Datum: middle of the camera's tilt axis; X along that axis, Y up, Z forward.

- Front half of the housing of a small drone's camera, which the user tilts by hand from level to 45° down.
- Lens module: 8 x 8 x 3 mm, centred on the datum. Its lens is 7.0 mm across and ends at z 6.1; it must be protected from knocks.
- Yoke: two bearings of 4.2 mm bore start at x ±9.6, with room to x ±12.3. An O-ring of 4 x 1 mm at x -11.15 brakes the tilt.
- Rear half: meets this part at z = 0. It has 1.2 mm locating holes at x ±7.0, y -4.3. Two 1.4 mm screws come through it at x ±6.3, y 0, and reach z 3.0.
- The view must not be cut off at its edges.
- 200,000 a year, for dry weather.

The housing splits on the tilt axis, so each half carries half of both trunnions and the mould needs no slide. I injection-mould this half in ABS with 1.2 mm side walls.

The box is 18.6 mm wide, which leaves 0.3 mm to the yoke on each side. The half-round trunnions make up 4.0 mm with their mates, for 0.2 mm of play, and reach x ±12.1 so that the O-ring sits fully on one of them.

The face lies at z 7.0, so the lens stays 0.9 mm behind it. Its 7.2 mm hole opens to 8.8 mm at 100°, which keeps the rim out of the picture.

Four ribs end at z 1.5 and bear the module's front. Two longer ones hold it above and below, and the screw bosses stand beside it. The screws cut their own threads in 4 mm deep holes. Two moulded dowels, 1.1 mm across, line up the halves before the screws go in.

CAD program (CadQuery, mm):

```python
"""Camera front. Drawn with its face up and its top toward +y."""

import math
import cadquery as cq

STOUT_WALL = 1.2
RIB_DRAFT = 0.75
PILOT_D = 1.1
BOSS_D = 3.2
DOWEL_D = 1.1
DOWEL_L = 1.1
CAMERA_HALF, CAMERA_R, CAMERA_DEPTH, CAMERA_EDGE_R = 9.3, 6.6, 7.0, 1.1
LENS_D, LENS_RECESS_D, SENSOR_SIZE = 7.0, 8.8, (8.0, 8.0, 3.0)
TRUNNION_D = 4.0
TRUNNION_X = 12.1
CAMERA_SCREW_X = 6.3
CAMERA_DOWEL = (7.0, -4.3)


def tan(degrees):
    return math.tan(math.radians(degrees))


def rib(x0, x1, y0, y1, root, tip):
    """A drafted rib, at these sizes at its tip."""
    length, width = abs(x1 - x0), abs(y1 - y0)
    spread = 2 * tan(RIB_DRAFT) * abs(root - tip)
    return (
        cq.Workplane("XY", origin=((x0 + x1) / 2, (y0 + y1) / 2, tip))
        .rect(length, width)
        .workplane(offset=root - tip)
        .rect(length + spread, width + spread)
        .loft(ruled=True)
    )


def turned(profile):
    """A profile of (radius, height) turned about Z."""
    return cq.Workplane("XZ").polyline(profile).close().revolve(360, (0, 0, 0), (0, 1, 0))


def post(d, root, tip, draft=RIB_DRAFT):
    """A drafted round post, d across at its tip."""
    return turned([(0, root), (d / 2 + tan(draft) * abs(tip - root), root), (d / 2, tip), (0, tip)])


def pilot(mouth, depth):
    """The hole for a thread-forming screw, with its lead-in."""
    r = PILOT_D / 2
    return turned([(0, mouth), (r + 0.15, mouth), (r, mouth + 0.2), (r, mouth + depth), (0, mouth + depth)])


def dowel():
    """A moulded pin that hangs under a seam at z = 0."""
    r = DOWEL_D / 2
    return turned([(0, -DOWEL_L), (r - 0.2, -DOWEL_L), (r, 0.3 - DOWEL_L), (r, 0), (0, 0)])


def camera_half(inset, depth):
    """Half the camera's box, from the seam at z = 0."""
    sections = []
    for z in (-inset, depth - inset):
        shrink = inset + tan(2) * z
        sections.append(
            cq.Sketch()
            .rect(2 * (CAMERA_HALF - shrink), 2 * (CAMERA_R - shrink))
            .vertices()
            .fillet(max(1.5 - shrink, 0.3))
            .moved(cq.Location(cq.Vector(0, 0, z)))
        )
    return cq.Workplane("XY").placeSketch(*sections).loft(ruled=True)


trunnion = (
    cq.Workplane("YZ", origin=(CAMERA_HALF - 0.8, 0, 0))
    .circle(TRUNNION_D / 2)
    .extrude(TRUNNION_X - CAMERA_HALF + 0.8)
    .faces(">X")
    .chamfer(0.3)
)

front = (
    camera_half(0, CAMERA_DEPTH)
    .faces(">Z")
    .edges()
    .fillet(CAMERA_EDGE_R)
    .union(trunnion)
    .union(trunnion.mirror("YZ"))
    .cut(camera_half(STOUT_WALL, CAMERA_DEPTH - 0.2))
    .cut(cq.Workplane("XY").box(40, 40, 5, centered=(True, True, False)).translate((0, 0, -5)))
)
front = (
    front.faces(">Z")
    .workplane(origin=(0, 0, CAMERA_DEPTH))
    .cskHole(LENS_D + 0.2, LENS_RECESS_D, 100)
)

for s in (1, -1):
    front = front.union(post(BOSS_D, CAMERA_DEPTH - 1, 0).translate((s * CAMERA_SCREW_X, 0, 0)))
    front = front.union(rib(s * CAMERA_SCREW_X, s * (CAMERA_HALF - 0.7), -1.4, 1.4, CAMERA_DEPTH - 1, 0.2))
    front = front.union(
        rib(-0.6, 0.6, s * (SENSOR_SIZE[1] / 2 + 0.05), s * (CAMERA_R - 0.7), CAMERA_DEPTH - 1, 0.2)
    )
    for x in (3, -3):
        front = front.union(
            rib(x - 0.6, x + 0.6, s * 2.9, s * (CAMERA_R - 0.7), CAMERA_DEPTH - 1, SENSOR_SIZE[2] / 2)
        )
    # In the camera's two lower corners, from near the middle out to the walls.
    front = front.union(
        rib(s * (CAMERA_DOWEL[0] - 1.3), s * (CAMERA_HALF - 0.7), 0.7 - CAMERA_R, -3.0, CAMERA_DEPTH - 1.2, 0)
    )
    front = front.union(dowel().translate((s * CAMERA_DOWEL[0], CAMERA_DOWEL[1], 0)))

for s in (1, -1):
    front = front.cut(pilot(0, 4).translate((s * CAMERA_SCREW_X, 0, 0)))

result = front
```
